- Keypad of an outdoor instrument: 24 keys that close gold contact combs on a board and keep water out.
- Datum: the board's front face and the panel's centre.
- Twenty keys at x 20.6, 32.9, 45.2 and 57.5, y 0, ±12.3 and ±24.6. The openings are 7.5 mm round, but square in the two lower corners. Four slots, 11.5 × 5.5 mm, at x −49, −33, −17 and −1, y −24.
- The cover's face is at 7.7 mm, or 8.5 mm round the slots. A rib inside it follows the keypad's edge at 1.45 mm.
- The display fills x below 10.1, y above −14.3. Screw bosses: 4.6 mm at x −57, −9 and 39, y ±31.5; 6.8 mm at x 63.5, y ±33.
- Press: 1.5 to 4 N, gloves, −20 to +50 °C.
- 4,000 a year.

Spring, seal and key can be one piece in silicone, which stays soft at −20 °C. It is pressed in a mould, and carbon ink is printed on the contact faces.

The sheet is 1 mm thick and L-shaped, round two sides of the display. Each key stands on a 45° conical web about 0.55 mm thick. In 40 Shore A it should give way at about 2.5 N, an estimate to be tested. Under each key a 3.5 mm pill hangs 0.8 mm above the board, which sets the travel.

The air under a key needs a way out, for the sheet lies flat on the board round each hollow. Under a round key the travel squeezes 88 mm³ of air by 33 mm³. Shut in, that would add about 2.5 N at the end of the travel, and could take the press over 4 N. So channels 2 mm wide and 0.3 mm deep join all 24 hollows on the underside, and stop short of the rim. The hollows then share about 2,300 mm³ of air, and it adds only about 0.1 N to the press of a key.

The keys taper by 1°, are at least 0.3 mm clear of their openings all round and stand 1.2 mm proud of the cover, so a gloved finger finds them. The four long keys are 0.8 mm taller, because the cover is higher there.

A rim 1.8 mm high runs round the edge. The cover's rib presses it to 1.45 mm, or by 19 %, and that keeps water from the board. The outline is cut back round the screw bosses.

The model, in CadQuery:

```python
"""Key mat. Each key stands on a conical web 0.55 thick, which in 40 Shore A gives way at about 2.5 N. The board squeezes its low rim on a rib of the cover by 19 %, which keeps the water out."""

import cadquery as cq

PANEL_SCREWS = [(sx * 63.5, sy * 33) for sx in (1, -1) for sy in (1, -1)]
FIELD_RISE = 0.8
KEY_D, KEY_PITCH, KEY_X, SOFT_KEY = 7, 12.3, 20.6, (11, 5)
KEYS = [(KEY_X + i * KEY_PITCH, (j - 2) * KEY_PITCH) for j in range(5) for i in range(4)]
SQUARE_KEYS = [KEYS[0], KEYS[3]]
SOFT_KEYS = [(-49 + 16 * i, -24) for i in range(4)]
KEY_RISE, KEY_TRAVEL = 1.2, 0.8
KEY_BOARD_Z = -7.7
KEY_BOARD_SCREWS = [(x, y) for x in (-57, -9, 39) for y in (-31.5, 31.5)]


def level(z):
    """A horizontal workplane at height z."""
    return cq.Workplane("XY", origin=(0, 0, z))


def key_shapes(z, grow, height, taper=0, soft_rise=0):
    """Prisms in the shape of all keys, wider by grow all round; their walls lean in by the taper."""
    keys = (
        level(z)
        .pushPoints(SQUARE_KEYS)
        .rect(KEY_D - 2, KEY_D - 2)
        .offset2D(1 + grow)
        .pushPoints([k for k in KEYS if k not in SQUARE_KEYS])
        .circle(KEY_D / 2 + grow)
        .extrude(height, taper=taper)
    )
    soft_keys = (
        level(z)
        .pushPoints(SOFT_KEYS)
        .slot2D(SOFT_KEY[0] + 2 * grow, SOFT_KEY[1] + 2 * grow)
        .extrude(height + soft_rise, taper=taper)
    )
    return keys.union(soft_keys)


MAT_RIM = 1.8
CORNER_ROOM = 3.7  # mat and board keep clear of the corner bosses
CHANNEL_W, CHANNEL_H = 2, 0.3  # of the air channels in the underside


def key_mat_outline(inset, z, height):
    x0, x1, x2, y0, y1 = -57.2 + inset, 14.5 + inset, 63.6 - inset, -18.8 - inset, 30.7 - inset
    body = (
        level(z)
        .polyline([(x0, -y1), (x2, -y1), (x2, y1), (x1, y1), (x1, y0), (x0, y0)])
        .close()
        .extrude(height)
    )
    for x, y, r in ((x0, -y1, 2 - inset), (x1, y1, 2 - inset), (x1, y0, 1 + inset), (x0, y0, 2 - inset)):
        corner = cq.selectors.NearestToPointSelector((x, y, z + height / 2))
        body = body.edges("|Z").edges(corner).fillet(r)
    for screws, r in ((KEY_BOARD_SCREWS, 2.6), (PANEL_SCREWS, CORNER_ROOM)):
        body = body.cut(level(z).pushPoints(screws).circle(r + inset).extrude(height))
    return body


sheet, web, pill_d = 1, 1.45, 3.5
mat = key_mat_outline(0, 0, MAT_RIM).cut(key_mat_outline(1, sheet, -KEY_BOARD_Z))
mat = mat.union(key_shapes(sheet, web, web, 45))
mat = mat.union(key_shapes(sheet + web, 0, KEY_RISE - KEY_BOARD_Z - sheet - web, 1, FIELD_RISE))

# hollows
mat = mat.cut(key_shapes(0, web - 0.78, sheet))
mat = mat.cut(key_shapes(sheet, web - 0.78, 1.1, 45))

(x0, y0), (x1, y1), half = SOFT_KEYS[0], KEYS[-1], CHANNEL_W / 2
channels = [(x0, y0 - half, x1, y0 + half), *((x - half, y0, x + half, y1) for x, y in KEYS[:4])]  # one along the lowest row, and one up each column
for left, low, right, high in channels:  # they join all hollows, so that no key squeezes its own air alone, and stop short of the rim
    channel = cq.Workplane("XY").box(right - left, high - low, CHANNEL_H, centered=False)
    mat = mat.cut(channel.translate((left, low, 0)))

pills = (
    level(KEY_TRAVEL)
    .pushPoints(KEYS + SOFT_KEYS)
    .circle(pill_d / 2)
    .extrude(sheet + web - KEY_TRAVEL, taper=-1.5)
)
mat = mat.union(pills)  # their faces are printed with carbon ink, which closes the combs

result = mat
```
